In each wing of a cargo drone this rib stands 23 mm outboard of the metal root rib; two per aircraft make 200 a year. With y aft from the spar and z up from the chord plane, it fits between skins whose inner faces lie 24.4 mm above and 12.9 mm below the plane at the spar, behind a glass tape that ends at y −47 and ahead of an edge strip at y 166.4. It holds the 25 mm spar (0, 4.6), the inner end of an 8 mm pin (100, 0.6) and a 7.6 mm cable tube (52, 4.4), and lets a foam nozzle pass near y −30; the pin takes 50 N from the wing's twist 12 mm inboard of the root rib.

The pin sticks out of the root rib and would tilt if that rib alone held it. This rib catches its inner end. By levers it sees 50 × 12 / 23 = 26 N, which on 8 x 3 mm of wood is about 1 MPa. So 3 mm plywood is enough, and it bonds well to skins, spar and foam.

The outline is the inside of the skins less 0.1 mm for adhesive. I cut the nose off square at y −46.5, clear of the glass tape, and the tail at about y 166, ahead of the edge strip.

The spar and pin holes have 0.1 mm of play for the bond. The cable tube has 0.4 mm, because it crosses the rib at a slight angle. An 8 mm hole ahead of the spar takes the foam nozzle. A laser cuts all of it in one pass, and the same rib serves the other wing.

The part in CadQuery (millimetres):

```python
"""Wing rib 1."""

import math
import cadquery as cq

SIDES = (1, -1)
GLUE = 0.1
HALF_WIDTH = 88
WING_TIP, ROOT_CHORD, TIP_CHORD, WING_NOSE = 1500, 235, 150, 55
BLUNT = 8  # a formed skin cannot end in a knife edge
WING_ROOT = HALF_WIDTH + 0.2
SPAR_Z = 4.6
SKIN = 1
WEDGE = 56
SLOPES = {1: 0.21, -1: 0.115}
TAPER = (ROOT_CHORD - TIP_CHORD) / (WING_TIP - HALF_WIDTH)
SPAR_D = 25
LEAD_Y = 52
PIN_Y = 100
PIN_D = 8
LEAD_HOLE = 8
PIN_Z = SPAR_Z - 4  # off the line of spar, screw and plug, so that a panel fits on its own side only
NOSE_TAPE = (8, 0.3)
EDGE_STRIP = (-20, -12)
ROOT_RIB_T = 3.04
RIB_T = 3
RIB_XS = (113, 330, 530, 690, 870, 1050, 1220)
HORN_X = 631
HATCH_Y = -111
SERVO_FRAME = (108, 52, 12)
SERVO = (30, 10, 35)


def chord(x):
    return ROOT_CHORD - TAPER * (x - HALF_WIDTH)


def trailing_edge(x):
    """Where the two faces would meet; the edge is cut off blunt ahead of it."""
    return chord(x) - WING_NOSE + BLUNT


def crest(x, side):
    return SLOPES[side] * (trailing_edge(x) + WEDGE) / 2


def curve_behind(points, y):
    """The control points of the part of a Bezier curve that lies behind y."""
    low, high = 0.0, 1.0
    for _ in range(60):
        t = (low + high) / 2
        levels = [points]
        while len(levels[-1]) > 1:
            row = levels[-1]
            levels.append([(a[0] + t * (b[0] - a[0]), a[1] + t * (b[1] - a[1])) for a, b in zip(row, row[1:])])
        if levels[-1][0][0] < y:
            low = t
        else:
            high = t
    return [row[-1] for row in reversed(levels)]


def half_foil(x, side, wall, front, back):
    """The upper or lower line of the wing's section from front to back, a wall in from its outside: two curves and the end of the straight tail."""
    slope, end, high = SLOPES[side], trailing_edge(x), crest(x, side) - wall
    nose, knee, thick = wall - WING_NOSE, end - WEDGE, wall * math.hypot(1, SLOPES[side])
    at = lambda y, z: (y, side * z)
    nose_curve = [at(nose, 0), at(nose, 0.55 * high), at(0.55 * nose, high), at(0, high)]
    back_curve = [at(0, high), at(knee / 2, high), at(knee, slope * WEDGE - thick)]
    return curve_behind(nose_curve, front), back_curve, at(back, slope * (end - back) - thick)


EDGE = cq.Location((HORN_X, trailing_edge(HORN_X), 0), (0, 0, 1), -math.degrees(math.atan(TAPER)))
HATCH_AT = cq.Vector(*(EDGE * cq.Location((0, HATCH_Y, 0))).toTuple()[0])
HATCH_KNEE = trailing_edge(HATCH_AT.x) - WEDGE
HATCH_SLOPE = SLOPES[-1] * HATCH_AT.y / HATCH_KNEE
HATCH_Z = SKIN + GLUE - crest(HATCH_AT.x, -1) + SLOPES[-1] * (HATCH_AT.y ** 2 + (SERVO_FRAME[1] / 2) ** 2) / HATCH_KNEE / 2 + 0.15
SERVO_BAY = EDGE * cq.Location((0, HATCH_Y, HATCH_Z), (1, 0, 0), math.degrees(math.atan(HATCH_SLOPE)))
WING_PLUG_BACK = ROOT_RIB_T + 9
CONDUIT_ENDS = (
    cq.Vector(WING_ROOT + WING_PLUG_BACK + 0.5, LEAD_Y, SPAR_Z),
    cq.Vector(*(SERVO_BAY * cq.Location((-SERVO_FRAME[0] / 2 - 0.5, 0, SERVO[1] / 2))).toTuple()[0]),
)
CONDUIT_WAY = CONDUIT_ENDS[1] - CONDUIT_ENDS[0]

RIB_NOSE = NOSE_TAPE[0] - WING_NOSE + 0.5
number = 1

x = RIB_XS[number - 1]
rib_end = trailing_edge(x + RIB_T / 2) + EDGE_STRIP[0] - 2 * GLUE
conduit = CONDUIT_ENDS[0] + CONDUIT_WAY * ((x - CONDUIT_ENDS[0].x) / CONDUIT_WAY.x)

# What fits between the skins at x; its thin tail is cut off
upper, lower = [half_foil(x + RIB_T / 2, side, SKIN + GLUE, RIB_NOSE, rib_end) for side in SIDES]

result = (
    cq.Workplane("YZ", origin=(-RIB_T / 2, 0, 0))
    .moveTo(*upper[0][0])
    .bezier(upper[0][1:], includeCurrent=True)
    .bezier(upper[1][1:], includeCurrent=True)
    .lineTo(*upper[2])
    .lineTo(*lower[2])
    .lineTo(*lower[1][-1])
    .bezier(lower[1][-2::-1], includeCurrent=True)
    .bezier(lower[0][-2::-1], includeCurrent=True)
    .close()
    .pushPoints([(0, SPAR_Z)])
    .circle((SPAR_D + 0.1) / 2)
    .pushPoints([(-30, SPAR_Z - 1), (conduit.y, conduit.z)])  # for the foam's nozzle and the conduit
    .circle(LEAD_HOLE / 2)
    .pushPoints([(PIN_Y, PIN_Z)])
    .circle((PIN_D + 0.1) / 2)
    .extrude(RIB_T, clean=False)
)
```
